Debris from a vacuum line must not fall into a scroll pump through its upward-facing inlet. The port has a bore of 22.5 mm that steps down to 19 mm at 14 mm below its face. A screwed-in fitting ends 13.5 mm below the face in a nose 21.8 mm outside and 19 mm inside, and the part is held between nose and step. It sees clean gas, and 1 bar across it if it ever blocks. 400 a year.

The step and the nose leave a slot 0.5 mm high, so a flat disc of 0.5 mm stainless foil fits without fasteners. At 22.2 mm diameter it drops freely into the bore and rests on 1.6 mm of ledge all round.

It has 37 holes of 2 mm at 2.8 mm pitch, all within the 19 mm opening. They stop nuts, screws and chips wider than 2 mm, but not dust or thin wire. The open area is 116 mm², or 41% of the bore, which is the price in flow.

If the disc blocks completely, 1 bar bends it with about 45 MPa as a plain plate. Only 0.8 mm of each 2.8 mm pitch is metal, so the webs see roughly 160 MPa, still below the yield of 304. Laser cutting makes the holes without a tool, and tumbling removes the burrs that could otherwise fall into the pump.

The part in FreeCAD (millimetres):

```python
"""Inlet strainer."""

import math
import FreeCAD as App
import Part
from FreeCAD import Vector

PORT_THREAD = 24


def rod(d, z0, z1, spot=(0, 0)):
    return Part.makeCylinder(d / 2, z1 - z0, Vector(*spot, z0))


STRAINER_T = 0.5


def perforation(radius, pitch):
    rows = range(-int(radius / pitch * 1.2) - 1, int(radius / pitch * 1.2) + 2)
    spots = [((i + j % 2 / 2) * pitch, j * pitch * math.sqrt(3) / 2) for i in rows for j in rows]
    return [spot for spot in spots if math.hypot(*spot) <= radius]


strainer = rod(PORT_THREAD - 1.8, 0, STRAINER_T)
strainer = strainer.cut([rod(2, 0, STRAINER_T, spot) for spot in perforation(8.5, 2.8)])

result = strainer
Part.show(result)
```
